Two upright side plates, 80 mm apart inside and 3 mm thick, form the frame of a motorised leg cycle. This piece ties them together at the rear, carries the drive electronics and lets the supply cable in.

Measure down the 61° slope from the middle of the piece's upper edge.

- The plates have edge notches 24.5 mm long and 3 mm deep, centred 12 and 158 mm down. The plates are 5052 aluminium.
- A circuit board hangs on the inner face on four M3 standoffs, 31 mm either side of the middle, 8 and 96 mm down. It gives off up to 5 W, which this piece must take up.
- The board's cover ends 117 mm down.
- An 8 mm supply cable enters below it through an M16 gland. Two 4 mm leads leave there and need clips.
- One plate can be pushed down against the other with 1 kN.
- Indoors, with occasional drips. Yearly need: 20.

A flat plate is enough to tie the sides and spread the board's heat. I laser-cut it from 3 mm 5052-H32, which welds to sheet sides and fills the 3 mm notches flush.

The body is 80 mm wide and 170 mm long, so its ends line up with the outer ends of the tabs. Each 24 mm tab has 0.25 mm play at either end of its notch. The tabs stand 1 mm proud of the side plates' outer faces, and that metal melts into the weld as filler. If this web took the whole 1 kN, two tabs of 24 x 3 mm would shear at about 7 MPa.

The 16.2 mm gland hole sits 152 mm down, clear of the cover, with room for a locknut. Clip holes of 4.5 mm lie 30 mm either side of the middle, 160 mm down, beside the gland. The standoff holes are 3.4 mm.

The part in CadQuery (millimetres):

```python
"""Rear web."""

import cadquery as cq

CLEAR = {3: 3.4, 4: 4.5, 5: 5.5, 6: 6.6}  # ISO 273 clearance holes
SHEET = 3
HALF_GAP = 40
TAB = 24
REAR_WEB = 170
LEAD_CLIPS = [(30, 160), (-30, 160)]
GLAND_AT, GLAND_HOLE = 152, 16.2  # M16 gland, down from the rear web's top
BOARD_AT = 59
BOARD_HOLES = [(x, y) for x in (-31, 31) for y in (-51, 37)]


def web_blank(length):
    return (
        cq.Workplane("XY")
        .rect(2 * HALF_GAP, length, centered=(True, False))
        .extrude(-SHEET)
        .pushPoints([(0, TAB / 2), (0, length - TAB / 2)])
        .rect(2 * (HALF_GAP + SHEET) + 2, TAB)  # the tabs stand proud, as filler for their welds
        .extrude(-SHEET)
    )


web = (
    web_blank(REAR_WEB)
    .pushPoints([(0, GLAND_AT)])
    .hole(GLAND_HOLE)
    .pushPoints([(x, BOARD_AT + y) for x, y in BOARD_HOLES])
    .hole(CLEAR[3])
    .pushPoints(LEAD_CLIPS)
    .hole(CLEAR[4])
)

result = web
```
